Four fine wires pass through the middle of a robot joint, inside a motor shaft that spins at 3,030 rpm. This part keeps them off the shaft.

Heights are in mm from the output seam, on the joint's axis:
- Socket in the output: Ø14.1 from −2 to 1.5, with a Ø12 mouth below it.
- Spinning shaft: bore Ø22, from 2 to 85.3.
- Circuit board: 87.5 to 89.1, with a Ø14.5 hole. The output turns up to 360° either way against it.
- The wires form a 2.7 mm bundle. They arch in from above the board and twist as the joint turns.
- At assembly a plug that needs a 10 mm hole is drawn through.
- 0 to 50 °C. Yearly need: 5,000.

A plain tube does it, cut from extruded PA6, which is light, insulates and wears the wires little. No mould is needed.

It is Ø14 outside to suit the socket, where it is bonded, and Ø12 inside. That matches the mouth below, so the wires meet no step, and the plug has 2 mm to spare. The spinning shaft stays 4 mm away all round.

The tube is 93.1 mm long, so it passes through the board and stands 2 mm above it. The wires can then touch only the tube and never the board's cut edge. The board's hole, with 0.25 mm of play all round, steadies the free end while the tube turns in it.

The inner edge at the top is rounded by 0.7 mm, most of the 1 mm wall, because the wires move there at every turn.

CAD program (OpenSCAD, mm):

```openscad
// Large wire sleeve.

$fn = 96;

PILOT = 2;
BOARD_T = 1.6;
SLEEVE_FOOT = -PILOT;
SLEEVE_MOUTH = 0.7;

sleeve = 7;
board = 87.5;
board_top = board + BOARD_T;

// It stands out of the board.
module sleeve_outline() {
    top = board_top + 2;
    bore = sleeve - 1;
    polygon(concat(
        [[bore, SLEEVE_FOOT], [sleeve, SLEEVE_FOOT], [sleeve, top]],
        [for (i = [0 : $fn / 4])
            let (a = 90 + i * 360 / $fn)
            [bore + SLEEVE_MOUTH * (1 + cos(a)), top - SLEEVE_MOUTH * (1 - sin(a))]]
    ));
}

module make_sleeve() {
    rotate_extrude() sleeve_outline();
}

make_sleeve();
```
